The right wing of a drone ends in a plywood rib 1,178 from the centre line, and needs a closed tip that carries the aerofoil on to 1,250. Quantity: 150 a year.

The section is 345 long and 45 thick, flat underneath. From its leading edge and underside, the rib offers two places to locate the tip: a square opening, 25 x 25.3, centred at (100, 22), and a 6.1 mm hole at (216, 16). The rib is 6 thick and ends 253 aft of the leading edge. From 260 aft the wing is an aileron, which swings 25 degrees each way with its end 1.5 from the tip.

In a 3.8 g gust the tip lifts with about 16 N. It is also the first thing to touch a bush or the ground when the aircraft tips over after landing, and people hold it when they carry the wing. It should add little weight so far out.

The air load is small: 16 N at 36 mm is 0.6 N·m. Light weight matters more, so this is a hollow nylon shell, printed from powder and painted, with 0.9 mm walls. The last 20 mm of the trailing edge stays solid.

Two features find the rib. A square collar, 24.8 outside and 20 inside, enters the square opening by 6 mm, the rib's full thickness. A 5.7 mm peg enters the round hole and stops the tip from turning about the collar.

The inner wall closes the shell and gives the epoxy a broad face against the rib. Behind the rib the wall is kept free of epoxy, which would jam the aileron. A glued tip is not quick to replace: a broken one is cut off at the rib, and the remains of collar and peg are cleared from the openings before a new one goes on. The collar's bore and a 55 x 20 window in that wall let the loose powder out.

The model, in CadQuery:

```python
"""Right wing tip. X = 0 is the rib's outer face, and the tip runs from it to -X. Y runs aft from the leading edge, Z up from the underside."""

import math
import cadquery as cq

BOND = 0.1
SPAN = 2500
CHORD = 345
UPPER = ((1, 8, 35), (1, 31, 25), (1, 104, 18), (1, 252, 12), (1, 620, 14.85))  # flat, radius, angle: from the leading edge aft
LOWER = ((1, 6, 60), (1, 27, 22), (1, 200, 8))  # flat-bottomed section
PRINT_WALL = 0.8
PRINT_PLAY = 0.4
CENTRE_HALF, PANEL_SPAN = 600, 578  # the wing parts at the ailerons' inner ends
TIP_SPAN = SPAN / 2 - CENTRE_HALF - PANEL_SPAN
THICK_RIB = 6
RIB_END = 325
SPAR_Y = 100
SPAR_Z = 22
JOINER = 25
DOWEL_AT = (216, 16)
DOWEL_HOLE = 6.1


def sin(degrees):
    return math.sin(math.radians(degrees))


def cos(degrees):
    return math.cos(math.radians(degrees))


def block(x, y, z):
    return cq.Workplane("XY", origin=(x[0], y[0], z[0])).box(x[1] - x[0], y[1] - y[0], z[1] - z[0], centered=False)


def surface(steps, end, inset=0.0, side=1, lift=0.0):
    """One side of an aerofoil, inset from the outside: its flats as two points and its arcs as three. The last flat runs to end."""
    at, heading, runs = cq.Vector(0, 0), 90, []
    inward = lambda h: cq.Vector(sin(h), -cos(h))
    for flat, radius, angle in (*steps, (None, 0, 0)):
        after = at + cq.Vector(cos(heading), sin(heading)) * (flat or (end - at.x) / cos(heading))
        runs.append([at + inward(heading) * inset, after + inward(heading) * inset])
        if radius:
            centre = after + inward(heading) * radius
            runs.append([centre - inward(heading - angle * k / 2) * (radius - inset) for k in range(3)])
            heading -= angle
            at = centre - inward(heading) * radius
    return [[(p.x, lift + side * p.y) for p in run] for run in runs]


EDGE_Z = surface(LOWER, CHORD)[-1][-1][1]  # the leading edge above the flat bottom


def wing_foil(x=0.0, inset=0.0, end=CHORD):
    """The section at x, drawn from the upper trailing edge round the leading edge to the lower one."""
    upper = surface(UPPER, end, inset, 1, EDGE_Z)
    lower = surface(LOWER, end, inset, -1, EDGE_Z)
    runs = [run[::-1] for run in reversed(upper)] + lower
    foil = cq.Workplane("YZ", origin=(x, 0, 0)).moveTo(*runs[0][0])
    for run in runs:
        foil = foil.lineTo(*run[1]) if len(run) == 2 else foil.threePointArc(run[1], run[2])
    return foil.close()


def make_left_wing_tip():
    wall = PRINT_WALL + 0.1
    joiner = block(
        (-THICK_RIB, wall),
        (SPAR_Y - JOINER / 2 + BOND, SPAR_Y + JOINER / 2 - BOND),
        (SPAR_Z - JOINER / 2 + BOND, SPAR_Z + JOINER / 2 - BOND),
    )
    dowel = (
        cq.Workplane("YZ", origin=(-THICK_RIB, *DOWEL_AT))
        .circle((DOWEL_HOLE - PRINT_PLAY) / 2)
        .extrude(THICK_RIB + wall)
    )
    return (
        wing_foil()
        .extrude(TIP_SPAN)
        .cut(wing_foil(wall, wall, RIB_END).extrude(TIP_SPAN - 2 * wall))
        .cut(block((-1, 2), (145, 200), (8, 28)))
        .union(joiner)
        .cut(block((-THICK_RIB, 2), (SPAR_Y - 10, SPAR_Y + 10), (SPAR_Z - 10, SPAR_Z + 10)))
        .union(dowel)
    )


result = make_left_wing_tip().mirror("YZ")
```
